Track rollers hang under a side beam, and each shaft end is bolted up to a mounting along the beam. One mounting runs on each side of the track's centre line; 120 are made a year.

Across, from the track centre line:
- bolts M12 x 35 at 65 mm, each passing 20 mm of shaft or guide first;
- roller shaft shoulders at 51 mm, which must not rub;
- beam side at 80 mm, with a 12 mm corner radius.

Lengthwise, from the middle roller:
- rollers at 0, ±236.25 and ±472.5 mm; track guides at ±354.4 mm;
- the beam's underside runs from 600 mm behind to 849 mm ahead, and from 620 mm forward its floor is notched 106 mm wide, so the mounting should make up lost stiffness.

The seats lie 20 mm below the beam. One roller may bring 29 kN upward and 17 kN sideways.

A continuous bar does two jobs here: it seats every roller on one line and reinforces the notched nose. Separate pads would do only the first.

I saw it from 35 x 20 mm S355 flat. The 20 mm thickness gives the seat height directly, and each bolt has 15 mm of engagement in its M12 thread. The bar lies from 52.5 to 87.5 mm off the centre line. That leaves 1.5 mm to the shaft shoulders, and the outer edge stands 7.5 mm beyond the beam's side as a ledge for the weld, past the rounded corner. The seven tapped holes are therefore 12.5 mm from the inner edge.

At 1,400 mm long it reaches 825 mm forward, along nearly all of the notched floor, and 575 mm back, past the last roller. Upward roller load presses the shaft against the bar, so the bolts do not carry it.

The part in build123d (millimetres):

```python
"""Roller strip.

The origin is the bar's own centre, 125 mm ahead of the middle roller and 70 mm out from the track centre line.
-Y points forward, -X toward the centre line and +Z up to the beam.
"""

import math
from build123d import *

PITCH = 52.5
TEETH = 18
TREAD_H = 36
PATH_H = -14
HORN_H = 22
PITCH_R = TEETH * PITCH / (2 * math.pi)
AXLE_Z = PITCH_R + TREAD_H
PATH_R = PITCH_R + PATH_H
DECK_T = 8
DECK_TOP = 270
DECK_UNDER = DECK_TOP - DECK_T
BEAM_H = 120
BEAM_UNDER = DECK_UNDER - BEAM_H
ROLLERS, ROLLER_PITCH = 5, 4.5 * PITCH
ROLLER_YS = [(k - ROLLERS // 2) * ROLLER_PITCH for k in range(ROLLERS)]
LOWER = dict(tread=80, long=100, bore=55, press=0.02, shoulder=53, shaft=30, wide=20, cone=20, cup=16, race=45.3, taper=11, seal=12, groove=58, slot=2.15, clip=2,
             collar=37, between=25, span=102, over=154, flats=20, bolt=12, bolts=130)
SHIM_T = 2
CUP_BACK = LOWER["between"] / 2 + LOWER["wide"]  # shims between cup and circlip set the end play to 0.02 to 0.05
LOWER.update(seat=CUP_BACK - LOWER["cup"] - 1, clip_at=CUP_BACK + SHIM_T + LOWER["clip"] - LOWER["slot"])  # where seat and circlip groove begin, from the wheel's middle
HORN_Z = AXLE_Z - PATH_R + HORN_H
ROLLER_Z = HORN_Z + LOWER["tread"] / 2
ROLLER_STRIP_W, ROLLER_STRIP_H, ROLLER_STRIP_L, ROLLER_STRIP_Y, ROLLER_STRIP_GAP = 35, BEAM_UNDER - ROLLER_Z - LOWER["flats"] / 2, 1400, -125, 105
ROLLER_STRIP_X = (ROLLER_STRIP_GAP + ROLLER_STRIP_W) / 2
GUIDE_YS = [way * 1.5 * ROLLER_PITCH for way in (-1, 1)]
STRIP_HOLE_X, STRIP_HOLE_YS = LOWER["bolts"] / 2 - ROLLER_STRIP_X, [y - ROLLER_STRIP_Y for y in sorted(ROLLER_YS + GUIDE_YS)]

with BuildPart() as strip:
    with BuildSketch(Plane.XZ):
        Rectangle(ROLLER_STRIP_W, ROLLER_STRIP_H)
    extrude(amount=ROLLER_STRIP_L / 2, both=True)
    with Locations(*[(STRIP_HOLE_X, y, ROLLER_STRIP_H / 2) for y in STRIP_HOLE_YS]):
        Hole(LOWER["bolt"] / 2)  # M12

result = strip.part
```
